Where a cell limits a welding robot's rotation, this block on the turret runs against 25 mm pins that stand in the base, 259 mm from the main axis and up to height 240 above the floor. It bolts to an upright flat on the turret, 222 mm from the axis and about 100 mm wide, with two M10 threads at height 295, 22 mm to each side of its middle. It must clear a ring of 226 mm radius between heights 207 and 268, which turns with it, and on its way round the base below 205. The drive turns the turret with 2400 N·m rated and 7000 N·m peak; 800 blocks a year.

The pins stand lower and further out than the bolting face, so the section is a Z: a pad on the turret, and a leg that hangs down to height 209. The leg spans 233 to 264 mm from the axis. It clears the ring by 7 mm, or 3 mm at the fillet under the pad, and covers the full width of the pin where they meet.

It is milled from a C45 block, half the width from each side, and painted. The 100 mm width makes the leg stiff along the blow. The screw heads are sunk 11 mm.

The screws are the weak point. At rated torque the pin pushes with 2400 / 0.251 = 9.6 kN. With only two screws, at height 295, that would act about 70 mm below them and put about 16 kN of shear on each. At peak torque it would be 47 kN, and even a class 12.9 M10 shears at about 42 kN. Two screws would therefore meet the rated load but not the peak, and any cell with pins can hit them under full drive when its control fails. So the block has four M10 screws of class 12.9, at heights 286 and 312 and 22 mm to each side of the middle, in a pad that reaches up to 326. The peak's 7000 / 0.251 = 28 kN then acts about 75 mm below their middle, and puts about 25 kN on the worst screw. The turret's designer is asked for four M10 threads at these places, 15 mm deep, instead of the two at height 295; the flat has room for them. A turning arm strikes harder than the drive alone pushes, so a trial at full speed and load must still show that pin and block stop it.

The part in CadQuery (millimetres):

```python
"""Stop block."""

import cadquery as cq

CLEARANCE = 11
HEAD = 16

DOG_SEAT = 222
DOG_HALF = 50
DOG_FRONT = 246
DOG_SHAPE = [(DOG_SEAT, 326), (DOG_FRONT, 326), (DOG_FRONT, 270), (264, 262), (264, 209), (233, 209), (233, 272), (DOG_SEAT, 272)]
DOG_BOLTS = [(y, z) for z in (286, 312) for y in (-22, 22)]  # class 12.9; two would shear at the drive's peak torque
DOG_GRIP = 13

block = (
    cq.Workplane("XZ")
    .polyline(DOG_SHAPE)
    .close()
    .extrude(DOG_HALF, both=True)
    # the two inner corners
    .edges(cq.selectors.BoxSelector((232, -1, 269), (247, 1, 273)))
    .fillet(10.5)
)

# socket screws, with their heads sunk from the front
block = (
    block.copyWorkplane(cq.Workplane("YZ", origin=(DOG_FRONT, 0, 0)))
    .pushPoints(DOG_BOLTS)
    .cboreHole(CLEARANCE, HEAD + 2, DOG_FRONT - DOG_SEAT - DOG_GRIP)
)

result = block
```
